We need a ring that stops a pressed-in cover from creeping out of a small cylinder's front. Measured from the housing's face, the groove runs from 1.0 to 1.7 mm deep and is 9.6 mm across. The mouth in front of it is 9.3 mm. The cover's flange, 9 mm across, stands directly behind the groove, and its 6.9 mm collar passes through the ring.

The cover is pushed outward with 6 N at most. The ring goes in through a tapered sleeve. A fitter must be able to take it out with a small blade, as there is no space for plier lugs. Dry to oily air, -20 to 80 °C. Yearly need: 20,000.

A flat ring 0.6 mm thick drops into the 0.7 mm groove. Seated, it is 9.6 mm outside and 7.7 mm inside, so it clears the collar by 0.4 mm all round and overlaps the 9 mm flange.

It is stamped from spring steel strip at a free diameter of 9.7 mm, so that it presses outward in its groove. To pass the 9.3 mm mouth it closes by 0.4 mm. Over its 0.95 mm width that is about 0.5% strain, or some 1,100 MPa, so the blank is hardened and tempered after stamping.

Closing by 0.4 mm takes 1.3 mm out of the circumference. The gap is 40°, or 2.7 mm at the inner edge, which leaves room for that. Both ends slant the same way, so a blade can get under one and lift it. Tumbling takes off the burrs, and blackening finishes it.

The part in FreeCAD (millimetres):

```python
"""Snap ring. As it sits in its groove: its back at z = 0, 1.6 mm behind the housing's face, and z toward that face."""

import math

import FreeCAD as App
import Part
from FreeCAD import Vector

SNAP_GROOVE_D = 9.6
SNAP_ID, SNAP_T = 7.7, 0.6
SNAP_GAP, SNAP_SLANT = 40, 42  # degrees: the gap at the inner edge, and each end against the radius


def polar(radius, angle):
    return Vector(radius * math.cos(math.radians(angle)), radius * math.sin(math.radians(angle)), 0)


def snap_gap(spring=0):
    """Corners of the snap ring's gap, with the ring sprung open by so much; both ends slant the same way, so that a blade can lift one out."""
    middle = (SNAP_ID + SNAP_GROOVE_D) / 2
    gap, ends = 360 - (360 - SNAP_GAP) * middle / (middle + spring), []
    for angle in (90 - gap / 2, 90 + gap / 2):
        inner, way = polar((SNAP_ID + spring) / 2, angle), polar(1, angle + SNAP_SLANT)
        ends.append([inner - way, inner + way * (SNAP_GROOVE_D - SNAP_ID)])
    above = polar(SNAP_GROOVE_D / 2 + SNAP_T + spring, 90 + gap / 2)
    return [*ends[0], above, *ends[1][::-1]]


ring = Part.makeCylinder(SNAP_GROOVE_D / 2, SNAP_T)
ring = ring.cut(Part.makeCylinder(SNAP_ID / 2, SNAP_T))
corners = snap_gap()
gap = Part.Face(Part.makePolygon(corners + corners[:1])).extrude(Vector(0, 0, SNAP_T))
ring = ring.cut(gap).removeSplitter()

result = ring
Part.show(result)
```
